The last gear in a robot's wrist turns the tool flange. All positions are from the rear face of the output bearing, forward positive.

- Pinion: module 0.8, 15 teeth, shifted +0.3, 46 mm from the axis, teeth from −12 to −3.5.
- Rated torque here 12.7 N m, peak 22 N m. Lost motion shows at the burr, so run-out must be small.
- A 3 mm spacer ring, 76.2 mm bore, sits between this gear and the bearing's inner ring; the gear must clamp both.
- Tool flange: rear face at 0.5 mm, with a 58 mm centring bore 3.5 mm deep; eight M3 screws on a 70 mm circle come through it.
- A lip seal runs on 64 mm diameter, from −19 to −13.
- At least 45 mm clear through the middle.

The gear runs in grease. 1,200 a year.

With 100 teeth the ratio is 6.67 and the centre distance comes out at 46 mm. A shift of −0.3 matches the pinion's +0.3 and makes the tip 81.12 mm.

The rated torque puts 12.7 / 0.04 = 318 N on the teeth. The teeth overlap the pinion's by 7.5 mm, so contact stress is about 190 × 2.5 × √(318 / (7.5 × 12) × 1.15) = 960 MPa. That is too much for steel left at its core hardness, so I take 42CrMo4, quenched and tempered, hob it, and harden only the teeth by induction. The 64 mm seal track and the 58 mm spigot are ground afterwards, true to the teeth, which takes out the run-out of a ring of teeth that has moved off centre. Teeth that the hardening leaves oval stay oval, so their run-out is checked after grinding.

The gear's face presses the spacer, and a 76 mm step centres it. That step ends at the bearing's face, 0.5 mm short of the flange, so the eight screws clamp the ring and not gear against flange. A 50 mm bore runs through.

The seal's lip faces the grease, so the gear's rear end enters against it, and a plain 0.3 mm chamfer, which starts at 63.4 mm diameter, could cut the lip. A seal of this size wants to start from about 60 mm, so that end has a smooth lead-in at 30° to the axis, from 60 mm diameter up to 64 mm over 3.5 mm. It ends at −16.5, behind the lip's track.

The model, in FreeCAD:

```python
"""Twist wheel. z = 0 is its rear end, 20 mm behind the output bearing's rear face, and +z is forward."""

import math
import FreeCAD as App
import Part
from FreeCAD import Vector


def polar(r, angle):
    return r * math.cos(math.radians(angle)), r * math.sin(math.radians(angle))


def circle(pcd, count):
    return [polar(pcd / 2, 360 * k / count) for k in range(count)]


LEAD = 0.3
PILOT_PLAY = 0.008
BACKLASH = 0.02  # of the module, comes off the teeth of gear and pinion alike; the pinion's eccentric sleeve then closes the mesh to 0.01 mm of play at its tightest
PITCH = {3: 0.5}
TAIL_SEAL = (64, 74, 6)
TWIST_WHEEL_TEETH = (0.8, 100, -0.3, 9, 8)  # module, teeth, shift, start, width
TWIST_WHEEL_SCREWS = circle(70, 8)
SEAL_ENTRY = (60, 3.5)  # diameter at the rear end, and length: a smooth cone at 30 degrees to the axis that lifts the seal's lip on to its track


def spun(profile):
    """A body of revolution through corners (radius, level)."""
    points = [Vector(r, 0, z) for r, z in profile]
    face = Part.Face(Part.makePolygon(points + points[:1]))
    return face.revolve(Vector(0, 0, 0), Vector(0, 0, 1), 360)


def flank(module, teeth, shift, tip=1):
    """Points (radius, half angle of the tooth) up an involute flank of 20 degrees, from root to tip."""
    angle, pitch = math.radians(20), module * teeth / 2
    base, root, top = pitch * math.cos(angle), pitch + module * (shift - 1.25), pitch + module * (shift + tip)
    half = (math.pi / 2 + 2 * shift * math.tan(angle) - BACKLASH) / teeth + math.tan(angle) - angle
    line = []
    for k in range(9):
        r = root + (top - root) * k / 8
        a = math.acos(min(base / r, 1))
        line.append((r, math.degrees(half - math.tan(a) + a)))
    return line


def spline(points):
    curve = Part.BSplineCurve()
    curve.interpolate(points)
    return curve.toShape()


def tooth_gaps(module, teeth, shift, start, width):
    """The gaps of a spur gear that has a tooth on +x."""
    step, line = 360 / teeth, flank(module, teeth, shift, 1.05)
    left = [Vector(*polar(r, a), start) for r, a in line]
    right = [Vector(*polar(r, step - a), start) for r, a in line]
    middle = Vector(*polar(line[-1][0] + 0.2, step / 2), start)
    wire = Part.Wire([
        spline(left),
        Part.Arc(left[-1], middle, right[-1]).toShape(),
        spline(right[::-1]),
        Part.LineSegment(right[0], left[0]).toShape(),
    ])
    gap = Part.Face(wire).extrude(Vector(0, 0, width))
    return [gap.rotated(Vector(0, 0, 0), Vector(0, 0, 1), k * step) for k in range(teeth)]


def tapped_hole(d, depth):
    """The thread and its drill, down from z = 0."""
    r, core, drilled = d / 2, (d - PITCH[d]) / 2, depth + 3 * PITCH[d]
    tip = math.tan(math.radians(20))
    return spun([(0, 0), (r, 0), (r, -depth), (core, -depth), (core, -drilled), (0, -drilled - core * tip)])


seal, teeth, rim = TAIL_SEAL[0] / 2, 81.12 / 2, 76 / 2
pilot, bore = (58 - PILOT_PLAY) / 2, 50 / 2

blank = spun([
    (SEAL_ENTRY[0] / 2, 0), (seal, SEAL_ENTRY[1]), (seal, 9),
    (teeth - LEAD, 9), (teeth, 9 + LEAD), (teeth, 17 - LEAD), (teeth - LEAD, 17),
    (rim, 17), (rim, 20 - LEAD), (rim - LEAD, 20),
    (pilot, 20), (pilot, 23.5 - LEAD), (pilot - LEAD, 23.5),
    (bore + LEAD, 23.5), (bore, 23.5 - LEAD), (bore, LEAD), (bore + LEAD, 0),
])
# Turned by half a tooth, so that the seam falls in a gap and leaves every tooth whole
blank.rotate(Vector(0, 0, 0), Vector(0, 0, 1), 180 / TWIST_WHEEL_TEETH[1])

wheel = blank.cut(tooth_gaps(*TWIST_WHEEL_TEETH))
screw = tapped_hole(3, 7)
result = wheel.cut([screw.translated(Vector(x, y, 20)) for x, y in TWIST_WHEEL_SCREWS])
Part.show(result)
```
